Two upright rails hold the top and bottom plates of a swinging post parallel, 667 apart. A carriage with a glass pane rides up and down between them. We need 120 rails a year.

Measured from the post's swing axis, the carriage's sleeves reach 132 to each side. The side walls of the cradle stand at 170, and the post turns 90° between them, so no corner may come near that radius. The plates give each rail a landing centred 148 to the side and 5 ahead.

The pane tries to rack the frame: 5.3 kN fore and aft and, with its centre off to one side, 3.5 kN sideways at the same time, between the plates. Let the two rails carry it alone.

A hose guard is clamped to the back of each rail with an M6 screw, 239 below mid height. No water may get inside the rail.

There are 38 mm between sleeve and wall, and less at the corners, so the rail has to be thin sideways and deep fore and aft. A stock flat bar of 20 × 60 mm in S355 fits: its inner face clears the sleeves by 6 mm, and its farthest corner lies 162 mm from the axis.

Under racking each rail bends in an S between the plates. Fore and aft, half of 5.3 kN over half the length is 884 N·m; the section's 12,000 mm³ gives about 74 MPa. Sideways it is 584 N·m on 4,000 mm³, about 146 MPa. The deep side faces the larger load. Both come at once, and at the corners they add up to 220 MPa, below the yield of 345 that S355 has at 20 mm thickness. A box of the same size with 3 mm walls would bear each load alone, but both together would bring its corners to about 368 MPa, 4% over the 355 at which such thin walls yield. So the bar is solid, and at 6.3 kg it weighs 4 kg more than the box.

Both ends are bevelled for a 5 mm weld all round. That ring of weld has 8,530 mm³ fore and aft and 3,580 mm³ sideways, and sees 104 + 163 = 267 MPa.

The rail is sawn square to 667 mm, and the bevels leave 10 × 50 mm of each end flat, so the saw sets the distance between the plates. The M6 thread is in the narrow rear face. Its hole is blind and 18 mm deep; the screw reaches 12 mm in. Water could creep into a box past the screw, for a bare thread does not seal; the solid bar has no inside to fill.

CAD program (build123d, mm):

```python
"""Post rail, drawn about its own middle: x points up the post, y to the side and z to the rear."""

from build123d import *

RAIL_CLAMP_Z = -239
POST_HALF = 333.5
RAIL_BEVEL = 5
CUT = Mode.SUBTRACT


def rod(d, start, end, mode=Mode.ADD):
    way = Vector(end) - Vector(start)
    add(Solid.make_cylinder(d / 2, way.length, Plane(start, z_dir=way)), mode=mode)


def post(d, z0, z1, *points, mode=Mode.ADD):
    for x, y in points or [(0, 0)]:
        rod(d, (x, y, z0), (x, y, z1), mode)


with BuildPart() as part:
    Box(2 * POST_HALF, 20, 60)
    for end in (0, -1):
        chamfer(part.faces().sort_by(Axis.X)[end].edges(), RAIL_BEVEL)  # for the weld all round
    post(6, 12, 35, (RAIL_CLAMP_Z, 0), mode=CUT)  # blind, for a hose clamp

result = part.part
```
